- Gives a small toy's driven wheel its grip on smooth floors.
- Datum: the axle, 11.5 mm above the floor.
- Rim: 18.6 mm across and 3.8 mm wide, open on one side, with a 20.2 mm flange on the other. Six round ribs, 1.4 mm across, lie along it, evenly spaced, their centres 9.2 mm from the axle.
- The wheel runs in a slot 24.2 mm in diameter and 5.8 mm wide.
- Load on each wheel: 1.6 N down. To turn the toy it must push with 0.85 N, and the motor can bring 0.028 N m.
- It is fitted by hand, without glue, and must neither creep round the rim nor come off.
- Two a toy, 200,000 a year.

Pushing with 0.85 N under a weight of 1.6 N takes a friction coefficient of 0.53. Hard plastic doesn't reach that on a smooth floor, but a soft TPE can, and it is injection moulded like any other plastic.

The axle's height sets the outside at 23 mm. The tread is crowned by 0.6 mm, so it touches near its middle and scrubs less when the toy turns on the spot.

The bore is 2.5 % smaller than the rim, 18.1 mm, so the tyre grips by its own stretch. On the rim its outside grows from 23 to about 23.4 mm, which lifts the axle by 0.2 mm and still leaves 0.4 mm all round in the slot. Stretch alone might let it creep, so six 1.5 mm grooves across the bore drop over the rim's ribs and carry the torque. They run the full width, which lets the tyre be pushed on from the open side.

It is 3.8 mm wide, as the rim is, and about 2.4 mm thick.

CAD program (FreeCAD, mm):

```python
"""Tyre."""

import math

import FreeCAD as App
import Part
from FreeCAD import Vector

WHEEL_D = 23
TYRE_W = 3.8
RIM_D = WHEEL_D - 4.4
RIM_KEYS = 6
KEY_D = 1.4

bore, tread, half = 0.975 * RIM_D / 2, WHEEL_D / 2, TYRE_W / 2  # stretched onto the rim
top = Vector(tread - 0.6, 0, half)
bottom = Vector(tread - 0.6, 0, -half)
sides = Part.makePolygon([top, Vector(bore, 0, half), Vector(bore, 0, -half), bottom])
crown = Part.Arc(bottom, Vector(tread, 0, 0), top).toShape()
profile = Part.Face(Part.Wire(sides.Edges + [crown]))
tyre = profile.revolve(Vector(0, 0, 0), Vector(0, 0, 1), 360)

keys = []
for i in range(RIM_KEYS):
    a = 2 * math.pi * i / RIM_KEYS
    r = RIM_D / 2 - 0.1
    keys.append(Part.makeCylinder(KEY_D / 2 + 0.05, TYRE_W + 2,
                                  Vector(r * math.cos(a), r * math.sin(a), -half - 1)))
tyre = tyre.cut(keys)

result = tyre
Part.show(result)
```
